A ground robot sometimes comes to rest on a rock with its whole laden weight, 2,300 N, on the middle of its belly, right under the battery. This part must carry that load to two fore-and-aft rails and let the robot slide off forwards or backwards. The belly is flat 2 mm steel sheet, 198 mm above the ground, and is welded to the rails, whose outer faces lie 293 mm to each side of the belly's centre. At least 160 mm of ground clearance must remain, and a drain fitting begins 146 mm behind the battery's centre. Mud and wash water get everywhere. 120 are needed a year.

The belly sheet can't do this alone. Over a 586 mm span, 2,300 N in the middle gives 337 N m, and a 280 mm strip of 2 mm sheet would see about 1,800 MPa.

A hat section welded under it makes a box beam. With a 200 mm flat, 15 mm deep, the section modulus is about 7,500 mm³ and the stress about 45 MPa. It leaves 183 mm of clearance.

I laser cut and bend it from 3 mm S355, which dents less on stone than mild steel; how far a pointed stone dents the flat is to be tested. It runs 586 mm across, to the rails' outer faces. Flanges 18 mm wide lie on the belly for welding, and the total width of 280 stays 6 mm short of the drain fitting. Ramps of about 29° face forwards and backwards, so edges of rock ride under. Four 6.6 mm holes in the flat let water out of the hollow.

The part in CadQuery (millimetres):

```python
"""Skid plate. A hat section that makes a box beam of the belly; z = 0 lies against the belly."""

import math

import cadquery as cq

RAIL_Y = 290
RAIL_T = 3
SKID_L, SKID_FLANGE, SKID_FLAT, SKID_H, SKID_T, SKID_R = 280, 18, 200, 15, 3, 6  # under the battery, from rail to rail
SKID_DRAINS = (160, 480)  # four holes in its flat; M6 screws hold it by them while its edges are broken
CLEAR = {3: 3.4, 4: 4.5, 5: 5.5, 6: 6.6, 8: 9, 10: 11}  # clearance holes, ISO 273 medium


def bends(body, *heights):
    """The edges along y at these heights, without those at the rims of the flanges."""
    return body.edges("|Y").filter(
        lambda e: abs(e.Center().x) < SKID_L / 2 - 1 and any(abs(e.Center().z - z) < 0.01 for z in heights)
    )


left = [(-SKID_L / 2, -SKID_T), (SKID_FLANGE - SKID_L / 2, -SKID_T), (-SKID_FLAT / 2, -SKID_H)]
slope = math.atan2(SKID_H - SKID_T, (SKID_L - SKID_FLAT) / 2 - SKID_FLANGE)
shift = SKID_T * math.tan(slope / 2)  # keeps the sloping webs as thick as the flats
upper = [(left[0][0], 0)] + [(x + shift, z + SKID_T) for x, z in left[1:]]
under = left + [(-x, z) for x, z in left[::-1]]
over = upper + [(-x, z) for x, z in upper[::-1]]

skid = cq.Workplane("XZ").polyline(under + over[::-1]).close().extrude(RAIL_Y + RAIL_T, both=True)
skid = bends(skid, 0, -SKID_H).fillet(SKID_R + SKID_T)
skid = bends(skid, -SKID_T, SKID_T - SKID_H).fillet(SKID_R)

drains = (
    cq.Workplane("XY", origin=(0, 0, -SKID_H))
    .rarray(*SKID_DRAINS, 2, 2)
    .circle(CLEAR[6] / 2)
    .extrude(SKID_H)
)

result = skid.cut(drains)
```
